A mobile robot's 7 kg battery, 140 wide, 210 long and 130 mm high, its edges rounded by 4 mm, hangs through an opening of 142 x 212 mm in a 4 mm base plate, and needs a support that lets it out downward. Measured from the opening's centre and the plate's underside (x across, y along), the battery's bottom lies 36 mm down, and nothing may hang lower than 42 mm. At each side the plate offers a strip from x = 71 to 98, with M4 threads at y = −88, −35 and 88, and an M6 post above a clear hole at y = 60, all at x = ±87; two M4 screw ends stand 1 mm proud at (±87, 0). Door strips jolt the battery with 3 g. We build 1,000 robots a year.

The battery has to hang low and come out from below, so the support is an open hat section: a floor, two walls and two flanges that bolt up under the plate's strips. One 3 mm sheet of S235, laser-cut and folded four times, does this without a weld.

Inside, it is 142 mm wide, 1 mm more than the battery at each side. It needs no end walls, since the plate's opening already holds the battery lengthwise; at 200 mm it is shorter than the battery. Its underside lies 39 mm down, within the 42 mm.

At 3 g the battery weighs 206 N. Spread over a floor of about 145 mm, that gives 3.7 N m on 200 x 3 mm, or 12 MPa.

Six 4.5 mm holes take M4 screws and two of 6.6 mm the posts' M6. Two more of 6.6 mm clear the proud screw ends. Tumbling breaks the cut edges before the powder coat, so they don't cut the battery's case.

CAD program (build123d, mm):

```python
"""Battery tray. Heights count from the ground, so the plate's underside is at z = 70."""

from build123d import *

SIDES = (1, -1)
CLEAR = {3: 3.4, 4: 4.5, 5: 5.5, 6: 6.6}  # clearance holes, ISO 273


def both(*points):
    """Each point and its twin on the other side."""
    return [(side * x, y) for x, y in points for side in SIDES]


PLATE_Z = 70
SHEET_T, SHEET_R = 3, 3  # of the bent pieces
TRAY_X = 87
TRAY_POSTS, TRAY_SCREWS, STRAP_SCREWS = both((TRAY_X, 60)), both((TRAY_X, -88), (TRAY_X, -35), (TRAY_X, 88)), both((TRAY_X, 0))
BATTERY, BATTERY_Z = (140, 210, 130), 34
TRAY_L = 200
TRAY_HALF = 97


def drilled(holes):
    """Round holes by their diameter; one of a screw's own size is tapped."""
    with BuildSketch() as circles:
        for d, spots in holes:
            with Locations(spots):
                Circle(d / 2)
    return circles.sketch


HALF_T = SHEET_T / 2
HAT_X = BATTERY[0] / 2 + 1 + HALF_T
TRAY_LINE = [(side * x, z) for side, order in ((-1, 1), (1, -1)) for x, z in [(TRAY_HALF, PLATE_Z - HALF_T), (HAT_X, PLATE_Z - HALF_T), (HAT_X, BATTERY_Z - HALF_T)][::order]]


def bent(line, width):
    with BuildPart() as sheet:
        with BuildSketch(Plane.XZ):
            with BuildLine():
                FilletPolyline(*line, radius=SHEET_R + HALF_T)
            trace(line_width=SHEET_T)
        extrude(amount=width / 2, both=True)
    return sheet.part


with BuildPart() as tray:
    add(bent(TRAY_LINE, TRAY_L))
    extrude(Plane.XY.offset(PLATE_Z) * drilled([(CLEAR[4], TRAY_SCREWS), (CLEAR[6], TRAY_POSTS + STRAP_SCREWS)]), amount=-SHEET_T, mode=Mode.SUBTRACT)

result = tray.part
```
